Each aileron of our unmanned aircraft turns on four pinned hinges, and each hinge needs an anchor inside the wing. Take the hinge axis as datum, with distances forward and up.

The hinge's leg is a 3 mm nylon pin that runs straight forward and ends 16.6 mm ahead of the axis. On its way it passes a thin spruce web whose front face is 4.1 mm ahead. The lower skin's inner face is flat, 5.7 mm below the axis. The upper one is 6.5 mm above it at the web and rises evenly to 9.3 mm at the leg's end. Skins and web are there to be bonded to; the skins are less than 1 mm thick and can't carry a point load.

If the aileron jams, its servo pulls with 0.75 N m on an 18 mm lever, or 42 N. Assume one hinge takes it all. Weight matters. With two ailerons that makes 480 anchors a year.

The thin web alone would give the leg only a narrow ring of glue, so the block holds its whole remaining length. It is 12.5 mm long, from the web's face to the leg's end, and bored 3.1 mm right through. The glued surface of the leg is π x 3 x 12.5 = 118 mm², so 42 N makes 0.36 MPa.

The block passes this on to both skins and the web. At 8 mm wide it has 100 mm² on each skin, about 0.2 MPa, and leaves 2.4 mm of wood beside the bore. Top and bottom follow the skins with 0.15 mm for glue, so it is a wedge, 11.9 mm high at the web and 14.8 at the front.

Spruce is light and takes epoxy well. The wedge is a flat outline, so a laser cuts it from 8 mm board, and only the bore has to be drilled.

The part in CadQuery (millimetres):

```python
"""Wing hinge block. The origin is on the hinge axis: x runs aft, so the block lies at negative x, y runs up, and z along the axis from one side of the block."""

import math
import cadquery as cq

BOND = 0.15  # glue line to each skin
FIT = 0.1  # added to the leg's diameter for the drilled bore
RIB = 1.5
FACING, CORE = 0.1, 0.6
SKIN = CORE + 2 * FACING
CHORD = 320
TRAILING_EDGE = 1.7
WING_NOSE = [(40, 0, 340), (0, 5.5, 5), (0, 17, 8), (16, 30, 42), (65, 40.5, 220), (148, 40.5, 320)]  # flat-bottomed, 12.7 % thick
FLAP = 50
FLAP_WEDGE = 6.5
FLAP_GAP = 2.6
HINGE_D, HINGE_LEG, HINGE_BLOCK = 3, 14, 8
WEB_Y = -FLAP_GAP - RIB  # front of the web that carries the hinges
AILERON_Y = CHORD - FLAP * math.cos(math.radians(FLAP_WEDGE))
AILERON_Z = TRAILING_EDGE / 2 + FLAP * math.sin(math.radians(FLAP_WEDGE))
UNDER_SKIN = SKIN + BOND


def wing_top(y):
    """The height of the straight rear part of the upper skin."""
    return TRAILING_EDGE + (CHORD - y) * (WING_NOSE[-1][1] - TRAILING_EDGE) / (CHORD - WING_NOSE[-1][0])


def heights(y):
    return UNDER_SKIN - AILERON_Z, wing_top(AILERON_Y + y) - UNDER_SKIN - AILERON_Z


front = -FLAP_GAP - HINGE_LEG
bore = (
    cq.Workplane("YZ", origin=(front, 0, HINGE_BLOCK / 2))
    .circle((HINGE_D + FIT) / 2)
    .extrude(WEB_Y - front)
)
block = (
    cq.Workplane("XY")
    .polyline([(front, heights(front)[0]), (WEB_Y, heights(WEB_Y)[0]), (WEB_Y, heights(WEB_Y)[1]), (front, heights(front)[1])])
    .close()
    .extrude(HINGE_BLOCK)
    .cut(bore)
)

result = block
```
